The front rod carries a compact air cylinder's thrust from piston to load. Measure from its tip.

- Load: an M6 screw reaching 12 mm in. The user needs to hold the rod with a spanner; at home only the first 4 mm stand clear of the cover.
- Cover: 12 F8 guide and a rubber lip seal, stroke 30 mm, up to 500 mm/s.
- Piston: its flat face bears on the rod's inner end, at 48.2 mm.
- Rear rod: an 8.97 mm pilot comes 2.5 mm past that face and must be centred. Its M8 × 1 stud follows, threaded from 5 to 14.5 mm past the face, and is tightened to 12 N m.
- Air must not leak through the rod.
- Loads: 691 N of thrust; 2.3 kN blows pulling on the stud.

Yearly need: 3,000.

Chromed C45 piston-rod bar, 12 f7, comes with the surface that the seal and guide need. The rod is cut from it, and turning touches only the ends.

The tip is tapped M6, with 12 mm of full thread. Two flats, 10 mm apart and 3 mm long, take a spanner and stay clear of the wiper.

The inner end has a 9 mm seat for the pilot. It is 3 mm deep, 0.5 mm more than the pilot's reach, so the end face closes on the piston first. The M8 × 1 thread runs to 16.5 mm, beyond the stud's end. Tightening to 12 N m gives about 12 / (0.2 × 0.008) = 7.5 kN, well above the 2.3 kN blows.

Between the two drillings about 10 mm of solid steel remains, which keeps the air in.

The part in FreeCAD (millimetres):

```python
"""Front rod. z = 0 is the tip that takes the load; the flats face along x."""

from math import radians, tan
import FreeCAD as App
import Part
from FreeCAD import Vector

STROKE = 30
EDGE = 0.3  # broken edges and small lead-ins
FINE_EDGE = 0.2  # beside narrow shoulders
DRILL_POINT = 140
TAP_LEAD = 1.5  # pitches that a form E bottoming tap runs past the full thread
BODY_L = 34.5 + STROKE
CLIP_GROOVE_W = 1.7
CLIP_LAND = 2.6
ROD_D = 12
ROD_BAR_D = ROD_D - 0.03  # piston-rod bar 12 f7, sold ground, hard chromed 20 um and polished
ROD_OUT = 7  # retracted tip to the body
TIP_CHAMFER = 0.8
FLATS_AF, FLATS_L = 10, 3  # for a 10 mm spanner
TIP_THREAD, TIP_PITCH, TIP_THREAD_DEPTH, TIP_DRILL_DEPTH = 6, 1, 12, 16  # M6 for the load
PILOT_D = 9
PILOT_SEAT_DEPTH = 3
STUD_THREAD = 8
STUD_PITCH = 1
STUD_TAP_DEPTH, STUD_DRILL_DEPTH = 16.5, 19.5
FLANGE_T = 3.9
CUSHION_T = 3
PISTON_L = 6
TIP_TAP_DEPTH = TIP_THREAD_DEPTH + TAP_LEAD * TIP_PITCH
CLIP_DEPTH = CLIP_LAND + CLIP_GROOVE_W
SEAT_DEPTH = CLIP_DEPTH + FLANGE_T
HOLDER_L = BODY_L - STROKE - 2 * (SEAT_DEPTH + CUSHION_T) - PISTON_L
SHOULDER_X = BODY_L - SEAT_DEPTH - CUSHION_T
HOLDER_X = SHOULDER_X - HOLDER_L
PISTON_X = HOLDER_X - PISTON_L
FRONT_ROD_L = ROD_OUT + PISTON_X


def disc(d, z, length):
    """A round step or bore on the axis, from z upward."""
    return Part.makeCylinder(d / 2, length, Vector(0, 0, z))


def taper(d_low, d_high, z, length):
    """A cone on the axis, from z upward."""
    return Part.makeCone(d_low / 2, d_high / 2, length, Vector(0, 0, z))


def point_length(d, angle=DRILL_POINT):
    return d / 2 / tan(radians(angle / 2))


def drilled(d, depth):
    """A blind hole from z = 0 upward that ends in the drill's point."""
    return disc(d, 0, depth).fuse(taper(d, 0, depth, point_length(d)))


def rims(piece, *wanted):
    """The circular edges of the given (diameter, z)."""
    circles = [e for e in piece.Edges if isinstance(e.Curve, Part.Circle)]
    return [
        e for e in circles
        if any(abs(2 * e.Curve.Radius - d) + (e.Curve.Center - Vector(0, 0, z)).Length < 1e-4 for d, z in wanted)
    ]


rod = disc(ROD_BAR_D, 0, FRONT_ROD_L)
rod = rod.cut(drilled(TIP_THREAD - TIP_PITCH, TIP_DRILL_DEPTH))
rod = rod.cut(disc(TIP_THREAD, 0, TIP_TAP_DEPTH))

from_stud_end = App.Placement(Vector(0, 0, FRONT_ROD_L), App.Rotation(Vector(1, 0, 0), 180))
for bore in (
    drilled(STUD_THREAD - STUD_PITCH, STUD_DRILL_DEPTH),
    disc(STUD_THREAD, 0, STUD_TAP_DEPTH),
    disc(PILOT_D, 0, PILOT_SEAT_DEPTH),
):
    rod = rod.cut(bore.transformed(from_stud_end.toMatrix()))
rod = rod.removeSplitter()

rod = rod.makeChamfer(TIP_CHAMFER, rims(rod, (ROD_BAR_D, 0)))
rod = rod.makeChamfer(EDGE, rims(rod, (TIP_THREAD, 0), (PILOT_D, FRONT_ROD_L)))
rod = rod.makeChamfer(FINE_EDGE, rims(rod, (ROD_BAR_D, FRONT_ROD_L)))

for x in (FLATS_AF / 2, -FLATS_AF / 2 - ROD_D):
    rod = rod.cut(Part.makeBox(ROD_D, ROD_D, FLATS_L, Vector(x, -ROD_D / 2, 0)))

result = rod
Part.show(result)
```
